Each of a gripper's two fingers is driven by a rack, and both racks mesh with one pinion: 3,000 a year.

Datum: the pinion's axis, and the underside of the finger (z = 0) with the finger at its zero position; x is the travel.
- Pinion: module 0.5, 18 teeth, 20°, 5 mm wide, centred at z = −3.
- The finger moves from x = −2 to +7.5. Its foot covers x = −20 to −8 and y = −11 to −6, and has holes for M2.5 screws at (−17, −8.5) and (−11, −8.5).
- The rack runs in a greased pocket reaching from x = −22 to 15.5, from y = −11.8 to −3.7, and down to z = −6.3. The pocket's corners are rounded to 2.2 mm.

The finger has its own precise guide, so the rack mustn't rub. The pocket's ends are to limit the travel. The drive gives 15 N a finger, 22.5 N at peak.

The pocket is 37.5 mm long and the travel is 9.5 mm, so a rack 28 mm long stops exactly at both ends. Its ends are rounded to 2.2 mm.

It is 7.5 mm wide and 6 mm deep, 0.3 mm clear of the pocket at the sides and below. It hangs from the finger and, between its end stops, touches only the pinion.

The pitch line lies at y = −4.5, the pinion's pitch radius. Twelve tooth spaces run from x = −12.6 to 4.7. The pinion uses −7.5 to 2, so at least one whole pitch is left over at each end. The spaces are cut 0.06 mm over their nominal width for backlash.

Two M2.5 threads go right through, with 2.1 mm of metal between them and the tooth roots.

The load is slight: 22.5 N on a tooth 0.73 × 5 mm is 6 MPa in shear. C45 is there for wear. It is milled from bar, tapped, toothed and blackened.

The part in build123d (millimetres):

```python
"""Rack."""

import math
from dataclasses import dataclass, replace
from build123d import *

STOCK = 1.5
LEAD_IN = 0.5
PITCH = {2: 0.4, 2.5: 0.45, 3: 0.5, 4: 0.7, 5: 0.8, 8: 1.25}
CLEARANCE = {2: 2.4, 2.5: 2.9, 3: 3.4, 4: 4.5, 5: 5.5, 8: 9}
COUNTERBORE = {2.5: 5, 3: 6.2, 4: 8, 5: 9.5}
CAP = "ISO4762"
SUNK = "ISO10642"
CENTRE, HERE, FLIP = ((0, 0),), Location(), Rot(180, 0, 0)
ON = (Align.CENTER, Align.CENTER, Align.MIN)


def oblong(x0, x1, y0, y1, r):
    """The corner circles of a rounded rectangle."""
    return (x0 + r, y0 + r, r), (x1 - r, y0 + r, r), (x1 - r, y1 - r, r), (x0 + r, y1 - r, r)


def outline(circles, inset=0):
    """The face within a taut line round circles (x, y, r), taken counter-clockwise; a negative r is a hollow corner."""
    rounds = [(Vector(x, y), r - inset) for x, y, r in circles]
    if len(rounds) == 1:
        return Face(Wire.make_circle(rounds[0][1], Plane(rounds[0][0])))
    steps = list(zip(rounds, rounds[1:] + rounds[:1]))
    normals = [(b - a).normalized().rotate(Axis.Z, -math.degrees(math.acos((ra - rb) / (b - a).length))) for (a, ra), (b, rb) in steps]
    edges = []
    for ((a, ra), (b, rb)), n, following in zip(steps, normals, normals[1:] + normals[:1]):
        edges += [Edge.make_line(a + n * ra, b + n * rb), Edge.make_tangent_arc(b + n * rb, n.rotate(Axis.Z, 90), b + following * rb)]
    return Face(Wire(edges))


def pad(at, circles, z0, z1, mode=Mode.ADD, inset=0):
    """Feature: an outline, straight from z0 to z1 in the frame at."""
    extrude(at * Pos(0, 0, z0) * outline(circles, inset), z1 - z0, dir=Plane(at).z_dir, mode=mode)


def rod(at, d, z0, z1, spots=CENTRE, mode=Mode.ADD):
    """Feature: cylinders from z0 to z1 in the frame at."""
    with Locations(*[at * Pos(x, y, z0) for x, y in spots]):
        Cylinder(d / 2, z1 - z0, align=ON, mode=mode)


def hole(at, d, z0, z1, spots=CENTRE):
    rod(at, d, z0, z1, spots, Mode.SUBTRACT)


def cone(at, d0, d1, z0, z1, spots=CENTRE, mode=Mode.ADD):
    with Locations(*[at * Pos(x, y, z0) for x, y in spots]):
        Cone(d0 / 2, d1 / 2, z1 - z0, align=ON, mode=mode)


@dataclass(frozen=True)
class Cut:
    """Round holes from the face z = 0 of at: drill, tap, ream, bore (H7, with a lead-in), sink (flat floor) or countersink."""
    what: str
    how: str
    at: Location
    d: float
    depth: float
    spots: tuple = CENTRE
    through: bool = False
    fine: float = 0  # the pitch of a fine thread

    @property
    def pilot_depth(self):
        return self.depth + 2 * PITCH[self.d]


@dataclass(frozen=True)
class Facing:
    """A face at z = 0 of at: all that stands on it within the outline, up to rise, is milled away."""
    what: str
    at: Location
    circles: tuple
    rise: float = 2 * STOCK


def spot_face(what, at, d, spots=CENTRE, rise=STOCK):
    return Cut(what, "sink", at * Pos(0, 0, rise), d, rise, spots)


def machine(features):
    """Feature: takes each of the cuts and facings off the piece."""
    for f in features:
        if isinstance(f, Facing):
            pad(f.at, f.circles, 0, f.rise, Mode.SUBTRACT)
        elif f.how == "countersink":
            cone(f.at, f.d - 2 * f.depth, f.d, -f.depth, 0, f.spots, Mode.SUBTRACT)
        else:
            hole(f.at, f.d, -f.depth, 0, f.spots)
            if f.how == "tap" and not f.through:
                hole(f.at, f.d - PITCH[f.d], -f.pilot_depth, -f.depth, f.spots)
            if f.how == "bore":
                cone(f.at, f.d, f.d + 2 * LEAD_IN, -LEAD_IN, 0, f.spots, Mode.SUBTRACT)


@dataclass(frozen=True)
class Screws:
    """A screwed joint: a piece of thickness grip lies on the face z = 0 of at; wall is given where the thread runs through."""
    what: str
    at: Location
    spots: tuple
    d: float
    length: float
    grip: float
    wall: float = 0
    kind: str = CAP

    def on(self, place, **changes):
        return replace(self, at=place * self.at, **changes)

    @property
    def tapped(self):
        return Cut(self.what, "tap", self.at, self.d, self.wall or self.length - self.grip + 2 * PITCH[self.d], self.spots, bool(self.wall))

    def holes(self, sunk=0):
        """Clearance holes in the clamped piece, counterbored by sunk."""
        head = self.at * Pos(0, 0, self.grip)
        well = [spot_face(self.what, head, COUNTERBORE[self.d], self.spots, sunk)] if sunk else []
        mouth = [Cut(self.what, "countersink", head, 2.3 * self.d, 0.65 * self.d, self.spots)] if self.kind == SUNK else []
        return [*well, Cut(self.what, "drill", head, CLEARANCE[self.d], self.grip, self.spots, True), *mouth]

    @property
    def holes_from_the_seat(self):
        return Cut(self.what, "drill", self.at * FLIP, CLEARANCE[self.d], self.grip, tuple((x, -y) for x, y in self.spots), True)

    @property
    def places(self):
        return [self.at * Pos(x, y, self.grip) for x, y in self.spots]


GRIP_MODULE = 0.5
PINION_TEETH = 18
BACKLASH = 0.06
PINION_R = GRIP_MODULE * PINION_TEETH / 2
RACK_ENDS = (-20, 8)
RACK_BACK = 11.5
RACK_H = 6
CARRIAGE_W = 12
CARRIAGE_SPAN = (1.5, 6)
FINGER_X = -14
SOLE_T = 3.5
LUG_W = 5
LUG_Y = -(CARRIAGE_W + LUG_W) / 2
FINGER_SCREWS = Screws("finger", HERE, ((FINGER_X - 3, LUG_Y), (FINGER_X + 3, LUG_Y)), 2.5, 14, CARRIAGE_SPAN[1] + SOLE_T, RACK_H)
RACK_SECTION = oblong(*RACK_ENDS, -RACK_BACK, GRIP_MODULE - PINION_R, 2.2)
RACK_GAPS = range(-8, 4)
RACK_CUTS = [FINGER_SCREWS.tapped]

m, slope = GRIP_MODULE, math.tan(math.radians(20))
half = math.pi * m / 4 + BACKLASH / 2
with BuildPart() as rack:
    pad(HERE, RACK_SECTION, -RACK_H, 0)
    with BuildSketch():
        with Locations(*[(k * math.pi * m, -PINION_R) for k in RACK_GAPS]):
            Polygon(*[(side * (half + h * slope), h) for side, h in ((-1, -1.25 * m), (1, -1.25 * m), (1, m), (-1, m))], align=None)
    extrude(amount=-RACK_H, mode=Mode.SUBTRACT)
    machine(RACK_CUTS)

result = rack.part
```
